In a pallet shuttle's lift, a crank pulls two links, each on its own pin. The pin stands out from the crank's face on one side only.

- Crank: a 20 mm hole, 25 mm deep, in which the pin must sit fast.
- Link: 20 mm thick, with 1 mm of play on each side, on a PTFE-lined bush for a 20 mm pin.
- Beyond the link come a 2 mm support washer and a circlip DIN 471 for 20 mm shafts.
- Pull: up to 8.7 kN, square to the pin at the link's middle, 11 mm from the crank's face.
- Motion: half a turn in 2 s, back and forth, without lubrication.
- Down to -25 °C.
- 800 a year.

The pin is a short cantilever. At the crank's face it bends with 8.7 kN x 11 mm = 96 N m, which is 123 MPa on the 19.95 mm running section. The size that the bush asks for is therefore strong enough.

The lined bush runs dry, so the surface matters most. I choose 16MnCr5, turned with grinding stock, case-hardened and ground: a hard, smooth skin over a tough core.

Two diameters are ground. The seat is 20.06 mm over 25 mm, a firm press fit in the crank. The running part is 19.95 mm, so it passes through the bush freely. A 1 mm chamfer starts the pin in its hole.

The circlip's groove begins 24 mm from the crank's face, after link, play and washer. It is 19 mm in diameter and 1.3 mm wide, with 4 mm of pin left beyond it to back the ring. In all the pin is 54.3 mm long.

CAD program (FreeCAD, mm):

```python
"""Crank pin. z = 0 is its end inside the crank; the crank's face lies at z = 25."""

import FreeCAD as App
import Part
from FreeCAD import Vector

CLIP_20 = 19, 1.2, 1.3, 25  # DIN 471: groove, thickness, groove width, outside
LINK_T = 20
LINK_PLAY = 1
PIN_D = 20
FORK = LINK_T + 2 * LINK_PLAY
CRANK_WASHER_T = 2
CRANK_T = 28
REGISTER = 3


def turned(profile):
    """A profile of (radius, z), revolved."""
    points = [Vector(r, 0, z) for r, z in profile]
    face = Part.Face(Part.makePolygon(points + points[:1]))
    return face.revolve(Vector(0, 0, 0), Vector(0, 0, 1), 360)


RUNNING = 0.05
PRESSED = 0.06

PIN_SEAT_D, PIN_SEAT_L, PIN_RUN_D = PIN_D + PRESSED, CRANK_T - REGISTER, PIN_D - RUNNING
CRANK_PIN_GROOVE, PIN_TIP = PIN_SEAT_L + FORK + CRANK_WASHER_T, 4


def pin_tip(groove):
    d, (bottom, _, width, _) = PIN_RUN_D, CLIP_20
    end = groove + width + PIN_TIP
    return [(d / 2, groove), (bottom / 2, groove), (bottom / 2, groove + width), (d / 2, groove + width), (d / 2, end - 1), (d / 2 - 1, end), (0, end)]


seat = [(0, 0), (PIN_SEAT_D / 2 - 1, 0), (PIN_SEAT_D / 2, 1), (PIN_SEAT_D / 2, PIN_SEAT_L), (PIN_RUN_D / 2, PIN_SEAT_L)]

result = turned(seat + pin_tip(CRANK_PIN_GROOVE))
Part.show(result)
```
